Two supports hold the bearings of a hoist shaft above a steel top plate, whose upper face is the datum. The shaft's axis is at 247.2 mm. Below it come a bearing housing 57.2 mm high to its centre, a 1 mm shim and a welded pad 220 mm long, 60 wide and 20 thick. The pad has two M16 threads 159 mm apart, and the tap must run right through. If one hoist chain parts, a single support carries 17 kN straight down. The top plate ends 203 mm in front of the shaft's axis. 80 supports are needed a year.

The stack above fixes the height: 247.2 - 57.2 - 1 - 20 = 169 mm. A single upright S235 plate, 20 mm thick, is enough for a vertical load, and it is laser-cut and welded on.

It widens from 220 mm under the pad to 380 mm at the foot, which spreads the load along the top plate. The foot reaches 190 mm forward and stays on the plate. A window with 15 mm corner radii leaves two legs about 53 mm wide. 17 kN on both is 17,000 / (2 x 53 x 20) = 8 MPa. The bridge over the window bears more, since the housing also presses on the pad between its bolts. Take it as a beam 45 mm deep and 206 mm long between the middles of the legs, with the whole load at its centre and no help from the pad: 17,000 x 206 / 4 / (20 x 45² / 6) = 130 MPa. At the notches below, 31 mm of depth is left, 34.5 mm from the middle of the leg: 8,500 x 34.5 / (20 x 31² / 6) = 92 MPa. S235 of this thickness yields at 225 MPa, so the plate holds.

Two notches in the top edge, 22 mm wide and 14 deep, lie under the pad's threads. Without them the tap would run into the plate.

The part in OpenSCAD (millimetres):

```openscad
// Pedestal, drawn lying down: y is the height above the top plate, x = 0 lies under the shaft's axis, and the thickness is centred on z = 0.

$fn = 96;

PAD = [220, 60, 20];
TAP_RELIEF = [22, 14];  // width and depth of the room behind each hole of a pad, so that the tap runs right through
PILLOW_BOLTS = 159;
PEDESTAL_BASE = 380;
PEDESTAL_H = 169;
PEDESTAL_T = 20;
WINDOW_R = 15;
BOTH = [-1, 1];
eps = 0.01;

// An outline from its right half.
function mirrored(points) = concat(
    points,
    [for (i = [len(points) - 1 : -1 : 0]) [-points[i].x, points[i].y]]
);

module window() {
    offset(r = WINDOW_R)
        offset(delta = -WINDOW_R)
            polygon(mirrored([[PEDESTAL_BASE / 2 - 70, 35], [PAD.x / 2 - 35, PEDESTAL_H - 45]]));
}

module pedestal() {
    linear_extrude(height = PEDESTAL_T, center = true)
        difference() {
            polygon(mirrored([[PEDESTAL_BASE / 2, 0], [PAD.x / 2, PEDESTAL_H]]));
            window();
            for (s = BOTH)
                translate([s * PILLOW_BOLTS / 2 - TAP_RELIEF.x / 2, PEDESTAL_H - TAP_RELIEF.y])
                    square([TAP_RELIEF.x, TAP_RELIEF.y + eps]);
        }
}

pedestal();
```
